- Closes the rear of a wheel motor, holds the rotor's rear bearing and carries a brake.
- Datum: the motor housing's end face, on the shaft's axis; "in" is toward the motor.
- Housing: bore 85.05, outside 98, four M3 threads on a 91.5 circle at 45°.
- Bearing: 12 x 28 x 8, from 4 in to 4 out. It must slide endways; a wave washer behind it needs 1.4 and presses with 40 N.
- Windings reach to 6 in, out to Ø80.6.
- A Ø10 shaft passes through.
- Brake: 0.8 kg, 4 N m, seated 8 out, three M4 on a 66 circle, the first at 60°.
- Its dust cap: two M3 on the 91.5 circle, at 90° and 270°.
- Two per robot, 2,000 a year.

The rotor runs true only if the bearing seat is concentric with the housing. So the part is turned from 6061, and its spigot and bearing seat are cut in one chucking. The spigot is 85 across in an 85.05 bore. It is 4 mm long, which leaves 2 mm to the windings.

The seat is bored 28.02, so the bearing's outer ring can slide as the shaft grows warm. It is 9.4 deep: 8 for the bearing and 1.4 for the wave washer. A 2.6 mm web with a 22 mm hole backs the washer and clears the shaft.

The 98 mm flange is 8 thick and lies metal on metal on the housing. The brake's M4 threads go through the full 12 mm of flange and spigot. The dust cap has threads of its own, so it comes off without loosening the shield.

The model, in CadQuery:

```python
"""End shield. Z runs along the shaft's axis and points in, toward the motor; the datum, the housing's end face, lies at z = -52."""

import cadquery as cq

SHIELD_PCD = 91.5
BRAKE_PCD = 66
CAN_END = -52
SHIELD_END = -60
REAR_BEARING_Z = -56
WAVE_WASHER = (23, 27.6, 0.3, 1.4)
CLEARANCE = {3: 3.4, 4: 4.5, 5: 5.5, 6: 6.6, 8: 9, 10: 11}


def drill(body, d, places, depth):
    """Holes into the outer face at places (radius, start, angle, count); a tapped hole has its thread's diameter."""
    face = cq.Workplane("XY", origin=(0, 0, SHIELD_END))
    return body.cut(face.polarArray(*places).circle(d / 2).extrude(depth))


SHIELD_SCREWS = (SHIELD_PCD / 2, 45, 360, 4)
BRAKE_SCREWS = (BRAKE_PCD / 2, 60, 360, 3)
CAP_SCREWS = (SHIELD_PCD / 2, 90, 360, 2)
WASHER_Z = REAR_BEARING_Z - WAVE_WASHER[3]  # the rear bearing floats, and a wave washer presses the rotor toward the front one

# The points (radius, z) of the turned profile, with its 0.5 chamfers
END_SHIELD = [
    (22 / 2, SHIELD_END),
    (98 / 2 - 0.5, SHIELD_END),
    (98 / 2, SHIELD_END + 0.5),
    (98 / 2, CAN_END),
    (85 / 2, CAN_END),
    (85 / 2, -48 - 0.5),
    (85 / 2 - 0.5, -48),
    (28.02 / 2 + 0.5, -48),
    (28.02 / 2, -48 - 0.5),
    (28.02 / 2, WASHER_Z),
    (22 / 2, WASHER_Z),
]

shield = cq.Workplane("XZ").polyline(END_SHIELD).close().revolve(360, (0, 0, 0), (0, 1, 0))
shield = drill(shield, CLEARANCE[3], SHIELD_SCREWS, CAN_END - SHIELD_END)
shield = drill(shield, 3, CAP_SCREWS, CAN_END - SHIELD_END)
shield = drill(shield, 4, BRAKE_SCREWS, 12)

result = shield
```
